Design the pocket front of a slide rule's carrying case. Lengths run from the closed end, heights from the underside of the case back.

The back is flat leather 2 mm thick and 67 mm wide, with 14 mm corners at the closed end. Your part is joined to it round the sides and that end, and must stop by 314 mm, where the back starts to fold over into a flap. The flap's underside runs at 16 mm height and rests on your part.

The flap ends in a tongue 48 mm wide and 2 mm thick. It passes down through your part at 30°, centred at 290.6 mm at the top surface, then lies flat beneath as far as 264 mm. Your part must grip it.

Inside goes a rule 307 mm long and 31 mm wide. Its cursor is 43 mm wide and 9.2 mm thick and may stand anywhere. Nothing may scratch it. Quantity: 50,000 yearly.

Leather 2 mm thick is soft on the rule and can be shaped damp over a form, then trimmed. With its top at 16 mm it leaves 12 mm above the floor: 2 mm for the tongue and 10 mm for the cursor.

Over the closed half the walls lean 12° and the shoulders have a 7 mm radius, which suits the leather and the pull off the form. That section has only about 42 mm of flat roof inside, too little for the tongue. From 150 to 260 mm the pocket therefore grows squarer, to 3° walls and 4 mm shoulders, and the flat reaches 50 mm.

The slit is 49 mm long, and its lips stand 1.6 mm apart square to the tongue, so they pinch it by 0.4 mm. A knife in the form's crown opens it.

The flange for the seam is 4 to 5 mm wide, but only about 3.7 mm at the two closed-end corners, where sewing needs care.

The model, in CadQuery:

```python
"""Case front."""

import cadquery as cq
from math import radians, sin, tan

CASE_L, CASE_W, CASE_H, CASE_R, LEATHER = 323, 67, 16, 14, 2
FRONT_L, EDGE_R = 312, 1.8  # the front's rim is rounded off
SIDE_FLANGE, END_FLANGE, WALL_LEAN = 4.5, 5, 12
SHOULDER_R, NOSE_R, ROOT_R = 7, 11, 1.5
FLARE_FROM, FLARE_TO = 150, 260  # the pocket grows wider and squarer toward its mouth
MOUTH_FLANGE, MOUTH_LEAN, MOUTH_R = 4, 3, 4
FORM_MARGIN = 20  # leather round the pocket before it is trimmed
FLAP_NECK_W = 48
SLIT_Y, SLIT_L = 289, FLAP_NECK_W + 1
SLIT_PINCH, SLIT_LEAN = 0.4, 35  # the slit is so much tighter than the tongue; lean of its rear lip
TUCK_ANGLE = 30
SLIT_W = (LEATHER - SLIT_PINCH) / sin(radians(TUCK_ANGLE))


def case_outline(length):
    """Round at the closed end, square at the other."""
    return (
        cq.Sketch()
        .push([(0, length / 2)])
        .rect(CASE_W, length)
        .reset()
        .vertices("<Y")
        .fillet(CASE_R)
        .reset()
    )


def pocket_section(y, inset, side_flange=SIDE_FLANGE, wall_lean=WALL_LEAN, radius=0):
    """The pocket across the case at y, from the flange up."""
    flange, top = 2 * LEATHER - inset, CASE_H - inset
    side = CASE_W / 2 - side_flange - inset * tan(radians(45 - wall_lean / 2))
    lean = (top - flange) * tan(radians(wall_lean))
    section = cq.Sketch().polygon(
        [(-side, flange), (side, flange), (side - lean, top), (lean - side, top), (-side, flange)]
    )
    if radius:
        section = section.vertices(">Y").fillet(radius - inset).reset()
    return section.moved(cq.Location(cq.Vector(0, 0, -y)))


def pocket_form(inset):
    """A plate with the raised pocket on it: the leather's outer face (inset 0) or its inner one (inset LEATHER)."""
    flange, top = 2 * LEATHER - inset, CASE_H - inset
    nose = END_FLANGE + inset * tan(radians(45 - WALL_LEAN / 2))
    lean = (top - flange) * tan(radians(WALL_LEAN))
    mouth = [
        pocket_section(y, inset, MOUTH_FLANGE, MOUTH_LEAN, MOUTH_R)
        for y in (FLARE_TO, CASE_L + FORM_MARGIN / 2)
    ]
    straight = cq.Workplane("XZ").placeSketch(pocket_section(0, inset)).extrude(-FLARE_FROM)
    flare = (
        cq.Workplane("XZ")
        .placeSketch(pocket_section(FLARE_FROM, inset, radius=SHOULDER_R), *mouth)
        .loft(ruled=True)
    )
    plate = cq.Workplane("XY", origin=(0, CASE_L / 2, flange - top)).box(
        CASE_W + 2 * FORM_MARGIN, CASE_L + 2 * FORM_MARGIN, top, centered=(True, True, False)
    )
    # the foot of the pocket, but for its mouth end
    root = cq.selectors.BoxSelector(
        (-CASE_W / 2, 0, flange - 0.1), (CASE_W / 2, CASE_L, flange + 0.1)
    )
    return (
        cq.Workplane("YZ", origin=(-CASE_W, 0, 0))
        .polyline([(nose, flange), (FLARE_FROM, flange), (FLARE_FROM, top), (nose + lean, top)])
        .close()
        .extrude(2 * CASE_W)
        .edges(cq.selectors.NearestToPointSelector((0, nose + lean, top)))
        .fillet(NOSE_R - inset)
        .intersect(straight)
        .edges("|Y and >Z")
        .fillet(SHOULDER_R - inset)
        .union(flare)
        .union(plate)
        .edges(root)
        .fillet(ROOT_R + inset)
    )


def slit_knife():
    """The slit as the tongue spreads it: a wedge that stands on the inside of the roof."""
    front, rear = 1 / tan(radians(TUCK_ANGLE)), tan(radians(SLIT_LEAN))
    edge = SLIT_W / (front + rear)
    return (
        cq.Workplane("YZ", origin=(-SLIT_L / 2, SLIT_Y, CASE_H))
        .polyline(
            [(-LEATHER * front, -LEATHER), (SLIT_W + LEATHER * rear, -LEATHER), (edge * front, edge)]
        )
        .close()
        .extrude(SLIT_L)
    )


front = (
    pocket_form(0)
    .cut(pocket_form(LEATHER))
    .cut(slit_knife())
    .intersect(cq.Workplane("XY").placeSketch(case_outline(FRONT_L)).extrude(2 * CASE_H))
    .edges("<Y")
    .edges(">Z")
    .fillet(EDGE_R)  # runs all round the rim
)

result = front
```
